A crank, a toothed sector and a fork share one axis in each snap mechanism of a changeover switch, and this part carries all three on a fixed 9.96 mm rod, swinging 86° at each transfer. From the crank's back face, the crank fills 0 to 4 mm and must stay fixed for good, the sector, bored 20 mm, lies from 4.2 to 9 mm and turns freely by 34° against it, and the fork fills 9.5 to 13.5 mm and is fitted by hand later; crank and fork both have 16 mm bores with parallel flats 13 mm apart, in line with each other. It passes up to 16 N m from fork to crank and presses on the rod with up to 1.2 kN, greased, in an indoor cabinet; 6,000 a year.

Three neighbours need three fits on one short sleeve, 13.5 mm long.

- **Crank:** its seat is 16.03 mm, a press fit of 0.03 mm, made at the bench.
- **Sector:** it runs on a 19.96 mm journal, 5.5 mm long. That is 0.7 mm more than the sector's width, so crank and fork cannot pinch it.
- **Fork:** its seat is 15.96 mm with flats 12.96 mm apart, so it slides on without tools.

The journal's shoulders, 2 mm high, set where crank and fork stop. Flats carry the torque, as a keyway would break into the bore: the round seat's wall is (16 − 10) / 2 = 3 mm, and the standard keyway of a 16 mm shaft is 3 mm deep. The flats leave (13 − 10) / 2 = 1.5 mm.

Sintering presses the flats in with the blank, which pays at 6,000 a year. The 10 mm bore is then reamed and the outside ground on a mandrel, so that all fits are concentric. On the rod the pressure is 1,200 / (10 × 13.5) = 9 MPa.

The part in FreeCAD (millimetres):

```python
"""Crank hub. The crank is pressed on at the bench; the fork slides on its flats by hand. The crank's back face lies at Z = -5."""

import FreeCAD as App
import Part
from FreeCAD import Vector

RUN = 0.04  # off a shaft that turns in its bore
GRIP = 0.03
LEAD, EDGE = 0.5, 0.3  # chamfer on a shaft's end, on a shoulder or a bore's mouth
LEVER = 4  # thickness of crank and fork
PIVOT_ROD = 10
CRANK_PLANE = -5
FORK_PLANE = 4.5
SEAT = 16
HUB_FLATS = 13
SECTOR_BORE = 20


def shaft(points):
    """A body of revolution about Z through (radius, z)."""
    profile = [(0, points[0][1]), *points, (0, points[-1][1])]
    corners = [Vector(0, radius, z) for radius, z in profile]
    face = Part.Face(Part.makePolygon(corners + corners[:1]))
    return face.revolve(Vector(0, 0, 0), Vector(0, 0, 1), 360)


def seat(diameter, mouth, end):
    """A reamed hole with a chamfered mouth."""
    radius = diameter / 2
    return [
        Part.makeCylinder(radius, end - mouth, Vector(0, 0, mouth)),
        Part.makeCone(radius + EDGE, radius + EDGE - 1, 1, Vector(0, 0, mouth)),
    ]


def flats(across, start, end):
    """Two driving flats on a round seat."""
    return [
        Part.makeBox(2 * across, across, end - start, Vector(-across, y, start))
        for y in (across / 2, -1.5 * across)
    ]


crank_radius = (SEAT + GRIP) / 2
sector_radius = (SECTOR_BORE - RUN) / 2
fork_radius = (SEAT - RUN) / 2
crank_end = CRANK_PLANE + LEVER
fork_end = FORK_PLANE + LEVER

# (radius, z) along the shaft, with a lead-in at both ends
CRANK_HUB = [
    (crank_radius - LEAD, CRANK_PLANE),
    (crank_radius, CRANK_PLANE + LEAD),
    (crank_radius, crank_end),
    (sector_radius - EDGE, crank_end),
    (sector_radius, crank_end + EDGE),
    (sector_radius, FORK_PLANE - EDGE),
    (sector_radius - EDGE, FORK_PLANE),
    (fork_radius, FORK_PLANE),
    (fork_radius, fork_end - LEAD),
    (fork_radius - LEAD, fork_end),
]

part = shaft(CRANK_HUB)
for plane, across in ((CRANK_PLANE, HUB_FLATS), (FORK_PLANE, HUB_FLATS - RUN)):
    for flat in flats(across, plane, plane + LEVER):
        part = part.cut(flat)
for tool in seat(PIVOT_ROD, CRANK_PLANE, fork_end):
    part = part.cut(tool)

result = part.removeSplitter()
Part.show(result)
```
